- Lid of a battery dock on the side of a tracked robot. Behind it are fuses, diodes and plugs, which service must reach.
- Datum: the centre of the dock's rim.
- The rim is 54 x 119 mm outside, with 2 mm corners and walls from 2.5 mm. A flat rubber gasket lies on it, 1.2 mm free and 1 mm squeezed.
- The dock has M3 threads at (±23.25, ±55.25) and (±23.25, ±19).
- Battery covers stand 28 mm to each side of the centre line. The track's edge is 14 mm above the rim, and nothing should stand out past it.
- Water to 1 m deep, mud, stones and wash-down.
- Two in each robot, 800 a year.

Nothing here needs depth, so a flat sheet does: 5052-H32, which stands water well, laser cut and tumbled to take off the edges.

The outline follows the rim at 54 x 119 mm and so stays 1 mm clear of the battery covers on each side. Eight 3.4 mm holes match the dock's threads.

Thickness is the real choice, since a lid that bows lets go of its gasket. I take 2 mm. Under 1 m of water, 0.01 MPa, a strip across the 46.5 mm between the screw rows bends 5 x 0.01 x 46.5⁴/(384 x 70,000 x 0.667) = 0.013 mm. That load presses the lid onto its gasket. What lifts the lid is the rubber: squeezed by 0.2 mm of its 1.2, it pushes back with about 1 MPa, or 2.5 N/mm on a 2.5 mm wall. The longest span is the 46.5 mm between the corner screws at each end. With the 22 mm of lid from the end to halfway to the next screws, it would rise 5 x 2.5 x 46.5⁴/(384 x 70,000 x 22 x 0.667) = 0.15 mm under the full push. The push eases as the lid rises, and the two balance at about 0.09 mm. The 0.11 mm of squeeze left there still presses with about 0.5 MPa, far above the water's 0.01, so 2 mm is enough.

With gasket and plate, the lid's face lies 3 mm above the rim, which leaves ample room for screw heads inside the track's edge.

CAD program (CadQuery, mm):

```python
"""Dock plate. z = 0 is its underside, which lies on the squeezed gasket, 1 mm above the dock's rim."""

import cadquery as cq

STIFF_LID_T = 2
COVER_H = 119
DOCK_W = 54
CLEARANCE = {2: 2.4, 2.5: 2.9, 3: 3.4, 4: 4.5, 5: 5.5, 6: 6.6}


def corners(w, h, at=(0, 0)):
    return [(at[0] + i * w / 2, at[1] + k * h / 2) for i, k in ((1, 1), (-1, 1), (-1, -1), (1, -1))]


DOCK_PLATE_SCREWS = corners(46.5, 110.5) + corners(46.5, 38)

plate = (
    cq.Workplane("XY")
    .box(DOCK_W, COVER_H, STIFF_LID_T, centered=(True, True, False))
    .edges("|Z")
    .fillet(2)
    .faces(">Z")
    .workplane(origin=(0, 0, STIFF_LID_T))
    .pushPoints(DOCK_PLATE_SCREWS)
    .hole(CLEARANCE[3])
)

result = plate
```
